- Seals a cast cover over the motor bay of a robot's wrist against dust and splashes.
- Datum: the front end of the flat joint, on its centre line; distances run rearward and to each side.
- The case is 110 mm wide outside and the bay up to 90 mm inside; over the first 18 mm one side of it is cut 4 mm wider. The rim runs along both sides and across the rear, from 274 to 285 mm; over the middle 80 mm of the rear it begins only at 276 mm.
- Six M4 cover screws pass through the joint, at 22, 154 and 264 mm, 50 mm to each side.
- Once screwed down, the cover's rim stands 1.2 mm off the case.
- The front end is closed by a separate foam strip.
- Oil, grease and warm motors; the cover comes off for service.
- 1,500 a year.

A 1.2 mm gap suits 1.5 mm sheet, which is squeezed by 20%: enough to take up a milled rim, without bending the cover between its screws. NBR stands the oil and grease.

The shape is flat and the same every time, so a steel-rule die cuts the outline and holes in one stroke.

The gasket is a U, since the front has its own strip. It begins 1 mm behind the datum and ends at 284 mm. Its band is 10 mm wide and fills the rim from the case's outside edge to the bay. It hangs into the bay in two places: by 4 mm in the front 18 mm, on one side, and by almost 2 mm across the middle of the rear, where 8 mm of its width still lie on the rim.

The six holes are 4.5 mm and leave 2.75 mm of rubber on each side. The screws hold the gasket in place when the cover is put back.

The part in build123d (millimetres):

```python
"""Cover gasket."""

import math
from typing import NamedTuple
from build123d import *

UP, FORWARD, RIGHT = Location(), Plane.YZ.location, Plane.XZ.location
PITCH = {3: 0.5, 4: 0.7, 5: 0.8, 6: 1, 8: 1.25, 10: 1.5, 12: 1.75, 16: 2}
CLEARANCE = {3: 3.4, 4: 4.5, 5: 5.5, 6: 6.6, 8: 9, 10: 11, 12: 13.5, 16: 18}
COUNTERBORE = {3: 6.5, 4: 8, 5: 10, 6: 11, 8: 15, 10: 18, 12: 20, 16: 34}
CENTRE = ((0, 0),)


def grid_of(us, vs):
    return tuple((u, v) for u in us for v in vs)


class Holes(NamedTuple):
    """Round cuts from one level to another. kind: drill, tap, tap through, fine tap, flat, ream or bore; lead: the chamfer at the mouth."""
    frame: Location
    top: float
    floor: float
    d: float
    spots: tuple = CENTRE
    kind: str = "bore"
    lead: float = 0


class Pocket(NamedTuple):
    """A milled face, pocket or window: an outline of (u, v, corner radius), cleared from one level to another."""
    frame: Location
    top: float
    floor: float
    outline: tuple


class Mark(NamedTuple):
    """A zero mark: a 90 degree groove in a face at a level that looks toward way, along a radius of the frame from inner to outer."""
    frame: Location
    top: float
    way: int
    angle: float
    inner: float
    outer: float

    @property
    def floor(self):
        return self.top - self.way * MARK_DEEP


class Bolts(NamedTuple):
    """A set of screws: their heads bear at the level seat and stand toward way."""
    frame: Location
    way: int
    seat: float
    spots: tuple
    size: int
    length: float
    standard: str = "ISO4762"

    def own(self):
        """The same set, for a piece that is drawn in the set's own frame."""
        return self._replace(frame=UP)

    def clear(self, top, floor):
        return Holes(self.frame, top, floor, CLEARANCE[self.size], self.spots, "drill")

    def sunk(self, top):
        return Holes(self.frame, top, self.seat, COUNTERBORE[self.size], self.spots, "flat")

    def tapped(self, top, through=None):
        floor = self.seat - self.way * (self.length + math.ceil(4 * PITCH[self.size])) if through is None else through
        return Holes(self.frame, top, floor, self.size, self.spots, "tap" if through is None else "tap through")


MARK_DEEP = 1  # the depth of a zero mark; the gasket has none
CASE_WALL_BACK = -154
CASE_HALF = 55
BAY_HALF = 44
SEAM_SLOPE = 8
SEAM = Pos(CASE_WALL_BACK, -86, 0) * Rot(0, 0, -SEAM_SLOPE) * RIGHT  # the slanted joint under the connector cover
COVER_BOLTS = Bolts(SEAM, 1, 6, grid_of((-264, -154, -22), (-50, 50)), 4, 16)
GASKET_THICK = 1.5
GASKET = ((-284, -CASE_HALF, 3), (-1, -CASE_HALF, 0), (-1, -BAY_HALF - 1, 0), (-274, -BAY_HALF - 1, 6), (-274, BAY_HALF + 1, 6), (-1, BAY_HALF + 1, 0), (-1, CASE_HALF, 0), (-284, CASE_HALF, 3))


def sketch_of(outline):
    """A polygon of (u, v) or (u, v, corner radius)."""
    corners = [corner[:2] for corner in outline]
    clockwise = sum(a[0] * b[1] - a[1] * b[0] for a, b in zip(corners, corners[1:] + corners[:1])) < 0
    with BuildSketch() as sketch:
        Polygon(*corners[::-1 if clockwise else 1], align=None)
        for u, v, *radius in outline:
            if radius and radius[0]:
                fillet(sketch.vertices().sort_by_distance((u, v, 0))[0], radius[0])
    return sketch.sketch.face()


def turn(profile, frame=UP, mode=Mode.ADD):
    """Revolves an outline of (radius, level) about the frame's Z."""
    return revolve(frame * RIGHT * sketch_of(profile), Axis.Z.located(frame), mode=mode)


def raise_from(outline, low, high, frame=UP, mode=Mode.ADD):
    """Extrudes an outline from one level to another."""
    face = outline if isinstance(outline, Face) else sketch_of(outline)
    return extrude(frame * Pos(0, 0, low) * face, high - low, dir=Axis.Z.located(frame).direction, mode=mode)


def room_of(feature):
    """The solids that a mark, a pocket or a set of holes takes away."""
    if isinstance(feature, Mark):
        with BuildPart() as groove:
            raise_from(((0, feature.floor), (MARK_DEEP, feature.top), (-MARK_DEEP, feature.top)), feature.inner, feature.outer, FORWARD)
            for end in (feature.inner, feature.outer):
                turn(((0, feature.floor), (MARK_DEEP, feature.top), (0, feature.top)), Pos(end, 0))
        return [feature.frame * Rot(0, 0, feature.angle) * groove.part.solid()]
    if isinstance(feature, Pocket):
        return [feature.frame * Pos(0, 0, feature.top) * Solid.extrude(sketch_of(feature.outline), (0, 0, feature.floor - feature.top))]
    way, radius = math.copysign(1, feature.top - feature.floor), feature.d / 2
    mouth = ((radius, feature.top - way * feature.lead), (radius + feature.lead, feature.top)) if feature.lead else ((radius, feature.top),)
    hole = Solid.revolve(RIGHT * sketch_of(((0, feature.floor), (radius, feature.floor), *mouth, (0, feature.top))), 360, Axis.Z)
    return [feature.frame * Pos(u, v) * hole for u, v in feature.spots]


def cut(*features):
    """Takes holes and pockets out of the part that is being built."""
    for feature in features:
        add(room_of(feature), mode=Mode.SUBTRACT)


with BuildPart() as gasket:
    raise_from(GASKET, 0, GASKET_THICK)
    cut(COVER_BOLTS.own().clear(GASKET_THICK, 0))

result = gasket.part
```
